People see and touch the robot's belly, so it needs a smooth, rounded shell over the frame. Measure from the bench under the neck axis: x forward, y left, z up, in mm.

- Fixing points: two forward-facing M3 threads in the frame, at x=84, y=±65, z=201.
- Above: the chest shell starts at z=218.3. Its outline there reaches 93 to each side and 114 forward.
- Below: two hollow leg covers, with 2.4 mm walls, end 0.6 short of the belly's outside. Between z=55 and 90 each spans y=12 to 97 and reaches x=60. Frame struts pass up inside them and on into the belly.
- Inside: electronics reach x=67 and want air from the front.
- Behind x=0 it must stay open for leads.
- Outside: the hands hang at y=±113.

Expect a 20 N press from a hand, in a dry room. We build five a year.

Five large curved shells a year don't pay for a mould, so this one is sintered in PA12. It prints with the waist seam upward; the open top and back let the powder out.

The body swells to 202 mm wide and 126 mm forward, which clears electronics and hands. The wall is 2.4 mm. A rib along the waist, 2.4 mm thick and at least 6 mm deep with the wall, stiffens the edge that must line up with the chest.

Two 12 mm bosses reach in to the frame's threads. The M3 heads sit deep in counterbores, on 4 mm of plastic. The legs' inner outline is cut out below, so the struts can pass.

Seven slots, 3.4 mm wide, give air in front. Three slanted slots on each hip run out through the rear edge. They would leave loose tongues there, so a 3 mm rib inside ties their ends together.

CAD program (build123d, mm):

```python
"""Belly shell."""

import functools
import math
from bisect import bisect
from itertools import accumulate
from build123d import *

SIDES = (1, -1)
WALL = 2.4  # shells
GLUE = 0.1  # screw holes are cut so far past the bosses' ends
CLEAR = {2: 2.3, 2.2: 2.5, 2.5: 2.9, 2.9: 3.2, 3: 3.4, 5: 5.5}  # clearance holes
HEAD_ROOM = {2: 4.4, 2.2: 4.8, 2.5: 5.1, 2.9: 6.1, 3: 6.3}  # counterbores
GRIP = 4  # plastic under the head of an M2.5 x 8 or M3 x 10
PLATE_T = 4.76
TORSO = [(58, 18, 22, 2.3), (62, 38, 46, 2.3), (70, 59, 70, 2.3), (81, 76, 90, 2.3), (94, 88, 105, 2.3),
         (110, 96, 116, 2.35), (128, 100, 123, 2.4), (154, 101, 126, 2.5),
         (190, 97, 122, 2.6), (218, 93, 114, 2.7), (265, 88, 100, 3), (305, 85, 82, 3.6), (338, 83, 70, 4.6), (390, 81, 63, 5)]
TORSO_BACK, TORSO_MID, SHOULDER_ROUND = -52, -4, 32
WAIST_Z, SEAM_RIB = 218, (2.4, 6)
LEG = [(PLATE_T, 28, 76, 31), (28, 20, 89, 45), (55, 14, 96, 55), (88, 12, 97, 60), (120, 14, 90, 60)]  # z, inside, outside, front
BELLY_SCREW, CHEST_SCREW = (84, 65, 201), (85, 47, 265)  # where the shell meets the frame
VENT_Z, VENT_PITCH, VENT_W, VENT_LENGTHS = 161, 9, 3.4, (27, 44, 53, 56, 53, 44, 27)
HIP_SLOTS, HIP_ANGLE, HIP_W = [(15, 149), (22, 140), (28, 131)], 35, 3.6  # front end of each
HIP_RIB = (3, 88, (108, 146))  # inside, across the slots' open ends: thick, inner edge, height
UP = (Align.CENTER, Align.CENTER, Align.MIN)
X = Vector(1, 0, 0)
Z = Vector(0, 0, 1)
UPRIGHT = Plane((0, 0, 0), x_dir=Z, z_dir=X)  # lofts that rise
FAR = 400


def facing(at, way, x_dir=None):
    """A place whose z points along way: for a screw, out of the work."""
    return Location(Plane(at, x_dir=x_dir, z_dir=way))


BELLY_SCREWS, CHEST_SCREWS = ([facing((x + GRIP, s * y, z), X) for s in SIDES] for x, y, z in (BELLY_SCREW, CHEST_SCREW))


def block(xs, ys, zs, mode=Mode.ADD):
    """A box between two values on each axis."""
    with Locations((sum(xs) / 2, sum(ys) / 2, sum(zs) / 2)):
        return Box(*(abs(b - a) for a, b in (xs, ys, zs)), mode=mode)


def round_between(places, d, low, high, mode=Mode.ADD):
    """A boss or a hole at each place, from low to high along its z."""
    with Locations(*[place * Pos(0, 0, low) for place in places]):
        Cylinder(d / 2, high - low, align=UP, mode=mode)


def turned(profile):
    """A solid of revolution about z, from (radius, z) corners."""
    return Solid.revolve(Face(Wire.make_polygon([(r, 0, z) for r, z in profile])), 360, Axis.Z)


def bore(places, profile, mode=Mode.SUBTRACT):
    """A stepped hole at each place, from (diameter, z) corners."""
    tool = turned([(0, profile[0][1]), *((d / 2, z) for d, z in profile), (0, profile[-1][1])])
    add([place * tool for place in places], mode=mode)


def screw_holes(places, size, grip, above=0):
    """Clearance holes under the heads at places, with a counterbore that reaches so far above them."""
    head = [(HEAD_ROOM[size], 0), (HEAD_ROOM[size], above)] if above else []
    bore(places, [(CLEAR[size], -grip - GLUE), (CLEAR[size], 0), *head])


def section(x, y0, y1, z0, z1, n, mid):
    """The outline across X at x: y0 to y1 wide at height mid, z0 to z1 high. n (above, below): 2 an ellipse, 6 nearly square."""
    y, half, edges = (y0 + y1) / 2, (y1 - y0) / 2, []
    for high, power in zip((z1 - mid, z0 - mid), n):
        turns = [k * math.pi / 400 for k in range(401)]
        rise = [abs(math.sin(t)) ** (2 / power) if 0 < k < 400 else 0 for k, t in enumerate(turns)]
        fine = [Vector(x, y + half * math.copysign(abs(math.cos(t)) ** (2 / power), math.cos(t)), mid + high * r) for t, r in zip(turns, rise)]
        run = [0, *accumulate((b - a).length for a, b in zip(fine, fine[1:]))]
        spots = [(bisect(run, s := run[-1] * k / 12) - 1, s) for k in range(1, 12)]
        points = [fine[0], *(fine[i] + (fine[i + 1] - fine[i]) * ((s - run[i]) / (run[i + 1] - run[i])) for i, s in spots), fine[-1]]
        ways = [Vector(0, 0, way * high).normalized() * (run[-1] / 12) for way in (1, -1)]
        edges.append(Edge.make_spline(points, ways, parameters=list(range(13)), scale=False))
    return Wire(edges)


def rounded(s, radius):
    """Rows that close the last row s with a flat end, whose edge has that radius."""
    x, y0, y1, z0, z1, n, mid = s
    out = []
    for f in (1, 0.99, 0.97, 0.93, 0.87, 0.8, 0.7, 0.6, 0.5, 0.4, 0.3, 0.2, 0.12):
        edge = radius * (1 - f)
        out.append((x - radius * (1 - math.sqrt(1 - f * f)), y0 + edge, y1 - edge, z0 + edge, z1 - edge, n, mid))
    return out


def even(rows, count):
    """Rows at even steps, on curves that pass through the given ones and never overshoot them."""
    flat = [(*r[:5], *(r[5] if isinstance(r[5], tuple) else (r[5], r[5])), r[6]) for r in rows]
    steps = [math.hypot(b[0] - a[0], max(abs(v - u) for u, v in zip(a[1:5], b[1:5]))) for a, b in zip(flat, flat[1:])]
    rates = [[(v - u) / h for u, v in zip(a, b)] for a, b, h in zip(flat, flat[1:], steps)]
    slopes = [rates[0], *([2 * p * q / (p + q) if p * q > 0 else 0 for p, q in zip(a, b)] for a, b in zip(rates, rates[1:])), rates[-1]]
    out = []
    for i in range(count):
        s, k = i * sum(steps) / (count - 1), 0
        while k < len(steps) - 1 and s > steps[k]:
            s, k = s - steps[k], k + 1
        t, h = s / steps[k], steps[k]
        r = [(1 + 2 * t) * (1 - t) ** 2 * a + t * (1 - t) ** 2 * h * p + t * t * (3 - 2 * t) * b + t * t * (t - 1) * h * q
             for a, b, p, q in zip(flat[k], flat[k + 1], slopes[k], slopes[k + 1])]
        out.append((*r[:5], (r[5], r[6]), r[7]))
    return out


def body(rows, at, count, wall=0.0, past=1.0):
    """A smooth solid through rows (x, y0, y1, z0, z1, n, mid).
    With wall: the same, so much smaller all round (larger, if negative); its ends run past the first and last row."""
    rows, moved = even(rows, count), []
    for k, r in enumerate(rows):
        a, b = rows[max(k - 1, 0)], rows[min(k + 1, count - 1)]
        leans = [math.atan2((b[i] - a[i]) * (-1) ** i, b[0] - a[0]) for i in range(1, 5)]
        lean = (max(leans) + min(leans)) / 2
        inward = [wall * (1 - math.sin(v) * math.sin(lean)) / max(math.cos(v), 0.2) for v in leans]
        moved.append((r[0] + wall * math.sin(lean), *(r[i] - inward[i - 1] * (-1) ** i for i in range(1, 5)), *r[5:]))
    for k, way in ((0, -1), (-1, 1)):
        if wall and past:
            moved[k] = (rows[k][0] + way * past, *moved[k][1:])
    return Solid.make_loft([at * section(*r) for r in moved])


@functools.cache
def torso(wall=0.0):
    rows = [(z, -half, half, -min(front - 2 * TORSO_MID, -TORSO_BACK), front, n, TORSO_MID) for z, half, front, n in TORSO]
    return body(rows[:-1] + rounded(rows[-1], SHOULDER_ROUND), UPRIGHT, 40, wall, past=0)


@functools.cache
def leg(wall=0.0):
    return body([(z, -outside, -inside, -front, front, 2.1, TORSO_MID) for z, inside, outside, front in LEG], UPRIGHT, 10, wall)


def shell_room(screws, seam, way):
    """The room inside belly or chest, less its screw bosses and the rib along the waist seam."""
    _, half, front, _ = next(row for row in TORSO if row[0] == WAIST_Z)
    with BuildPart() as room:
        add(torso(WALL))
        round_between(screws, 12, -GRIP, FAR / 8, Mode.SUBTRACT)
        with BuildSketch(Plane.XY.offset(seam - way)):
            Rectangle(FAR, FAR)
            Ellipse(front - SEAM_RIB[1], half - SEAM_RIB[1], mode=Mode.SUBTRACT)
        extrude(amount=way * (SEAM_RIB[0] + 1), mode=Mode.SUBTRACT)
    return room.part


room = shell_room(BELLY_SCREWS, WAIST_Z, -1)
with BuildPart() as ribs:
    for s in SIDES:
        block((0, HIP_RIB[0]), (s * HIP_RIB[1], s * FAR), HIP_RIB[2])
    add(torso(WALL / 2), mode=Mode.INTERSECT)
with BuildPart() as shell:
    add(torso())
    block((0, FAR), (-FAR, FAR), (0, WAIST_Z), Mode.INTERSECT)
    add(room, mode=Mode.SUBTRACT)
    add([leg(WALL), leg(WALL).mirror(Plane.XZ)], mode=Mode.SUBTRACT)  # the struts come up through the legs
    with BuildSketch(Plane.YZ.offset(FAR / 4)):  # belly vent
        for k, length in enumerate(VENT_LENGTHS):
            with Locations((0, VENT_Z + (k - len(VENT_LENGTHS) // 2) * VENT_PITCH)):
                SlotOverall(length, VENT_W)
    extrude(amount=FAR / 8, mode=Mode.SUBTRACT)
    with BuildSketch(Plane.XZ):  # hip slots, open to the back
        for end in HIP_SLOTS:
            with Locations(Location(end, HIP_ANGLE)):
                SlotOverall(FAR / 8, HIP_W, align=(Align.MAX, Align.CENTER))
    extrude(amount=FAR / 2, both=True, mode=Mode.SUBTRACT)
    add(ribs.part)
    screw_holes(BELLY_SCREWS, 3, GRIP, FAR / 8)

result = shell.part
```
